The floor of a round, fluid-filled drum is a 3 mm stainless sheet that would bulge if the drum came under its relief pressure of 0.2 bar, and twelve equal ribs underneath, 30° apart, are to stop that. Measured from the drum's centre, the floor rests on a tube of 110 mm outer radius and is welded to the shell at a radius of 560 mm; between them a rib has no other support. The underside stands in fresh water, and twelve ribs are needed a year.

Each rib carries a 30° sector. At 0.2 bar that is on average 0.02 × 2π/12 × 337 = 3.5 N/mm over a span of 446 mm, and the moment is about 3.5 × 446² / 8 = 87 N m.

A flat strip on edge is enough. At 4 by 30 mm its section modulus is 600 mm³, so alone it would bear 145 MPa in the middle; the sheet welded to it acts as a flange and lowers that. It has the full 30 mm between radii of 200 and 440.

Toward both ends the moment fades, so the depth falls to 6 mm. There the rib relies on the sheet to share the load. The inner end stops 4 mm short of the tube, and the outer end finishes under the shell, where the load leaves the floor.

Stainless 304 matches the sheet for welding. The laser cuts the outline complete, with no tooling for a dozen pieces, and the edges are deburred.

The model, in build123d:

```python
"""Floor rib."""

from build123d import *

BAR = 4
CENTRE_D = 220
DRUM_R = 560
FLOOR_RIB_H, FLOOR_RIB_END, FLOOR_RIB_DEEP = 30, 6, (200, 440)  # under the floor: its height in the middle and at the ends; the radii where it has its full height


def outline(corners, plane=Plane.XY):
    """A face through corners (x, y) or (x, y, radius)."""
    with BuildSketch(plane) as sketch:
        with BuildLine():
            Polyline(*[c[:2] for c in corners], close=True)
        make_face()
        for x, y, radius in (c for c in corners if len(c) == 3):
            fillet(sketch.vertices().sort_by_distance((x, y, 0))[0], radius)
    return sketch.sketch


def make_web(corners, thickness):
    """A rib that stands on edge along x."""
    with BuildPart() as p:
        extrude(outline(corners, Plane.XZ), thickness / 2, both=True)
    return p.part


start, (inner, outer) = CENTRE_D / 2 + 4, FLOOR_RIB_DEEP

result = make_web([(start, 0), (start, -FLOOR_RIB_END), (inner, -FLOOR_RIB_H), (outer, -FLOOR_RIB_H), (DRUM_R, -FLOOR_RIB_END), (DRUM_R, 0)], BAR)
```
